On a fixed, ground 1.5 mm steel pin turns a compound gear, of which this is the small half. Measured from its lower end, a brass wheel with a 6.0 mm bore drives it from 0 to 2.35 mm, and it drives a 27-tooth wheel (module 0.4, 20 degrees, shift +0.05, axis 8.6 mm away) from 2.7 to 4.7 mm at a ratio of 1.69. It carries 0.2 N m at stall and runs greased at up to 663 rpm, with 4.85 mm of height between its thrust faces.

27 / 1.69 gives 16 teeth, which at module 0.4 need no profile shift worth having. At stall their roots see 62 N / (2 × 0.4 × 0.3) ≈ 260 MPa, and the bore slides on a hard pin, so the steel is case-hardened 16MnCr5.

The teeth are hobbed over the full 4.7 mm, which gives the hob a free run. The lower 2.35 mm is then ground down to 6.03 mm, 0.03 mm tight in the brass. The roots are 5.4 mm across, so the seat keeps shallow grooves between its lands. Above it the 7.2 mm teeth form a shoulder that sets the brass wheel's height.

The 1.515 mm bore runs the whole length. With 0.015 mm of play over 4.7 mm the gear can tip by only 0.2 degrees. 0.15 mm of end play remains.

The model, in CadQuery:

```python
"""Second pinion, modelled upside down: z = 0 is its upper end in use, and the seat for the brass wheel is on top."""

import math
import cadquery as cq


class Gear:
    def __init__(self, module, teeth, shift, backlash, z0, z1, topped=0):
        self.module = module
        self.teeth = teeth
        self.shift = shift
        self.backlash = backlash
        self.z0 = z0
        self.z1 = z1
        self.topped = topped


PRESSURE_ANGLE = 20
PINION_2 = Gear(0.4, 16, 0, 0.055, 31.35, 36.05)
SEAT_2 = 6
SEAT_PRESS = 0.03
HAT_Z = 33.7
HAT_T = HAT_Z - PINION_2.z0
BREAK = 0.1
PIN_D = 1.5
GEAR_BORE = PIN_D + 0.015


def tip_d(gear):
    return gear.module * (gear.teeth + 2 + 2 * gear.shift - 2 * gear.topped)


def root_d(gear):
    return gear.module * (gear.teeth - 2.5 + 2 * gear.shift)


def polar(radius, angle):
    return radius * math.cos(angle), radius * math.sin(angle)


def gear_outline(gear):
    """Involute teeth, the first on +X."""
    angle, pitch = math.radians(PRESSURE_ANGLE), math.tau / gear.teeth
    base, root, tip = gear.module * gear.teeth / 2 * math.cos(angle), root_d(gear) / 2, tip_d(gear) / 2
    involute = lambda a: math.tan(a) - a
    thick = (math.pi / 2 + 2 * gear.shift * math.tan(angle) - gear.backlash / gear.module) / gear.teeth
    half = lambda r: min(thick + involute(angle) - involute(math.acos(min(base / r, 1))), 0.48 * pitch)
    start = max(base, root)
    middle = (start + tip) / 2
    outline = cq.Workplane("XY").moveTo(*polar(root, -half(root)))
    for k in range(gear.teeth):
        mid = k * pitch
        if start > root:
            outline = outline.lineTo(*polar(start, mid - half(start)))
        outline = (
            outline.threePointArc(polar(middle, mid - half(middle)), polar(tip, mid - half(tip)))
            .threePointArc(polar(tip, mid), polar(tip, mid + half(tip)))
            .threePointArc(polar(middle, mid + half(middle)), polar(start, mid + half(start)))
        )
        if start > root:
            outline = outline.lineTo(*polar(root, mid + half(root)))
        outline = outline.threePointArc(polar(root, mid + pitch / 2), polar(root, mid + pitch - half(root)))
    return outline.close()


def face_width(gear):
    return gear.z1 - gear.z0


gear = PINION_2
seat_d = SEAT_2 + SEAT_PRESS
seat_l = HAT_T

top, r = face_width(gear), seat_d / 2
seat = (
    cq.Workplane("XZ")
    .polyline([(r, top - seat_l), (tip_d(gear), top - seat_l), (tip_d(gear), top), (r - BREAK, top), (r, top - BREAK)])
    .close()
    .revolve(360, (0, 0), (0, 1))
)

result = (
    gear_outline(gear)
    .extrude(top)
    .cut(seat)
    .faces(">Z")
    .workplane(origin=(0, 0, top))
    .cskHole(GEAR_BORE, GEAR_BORE + 2 * BREAK, 90)
)
```
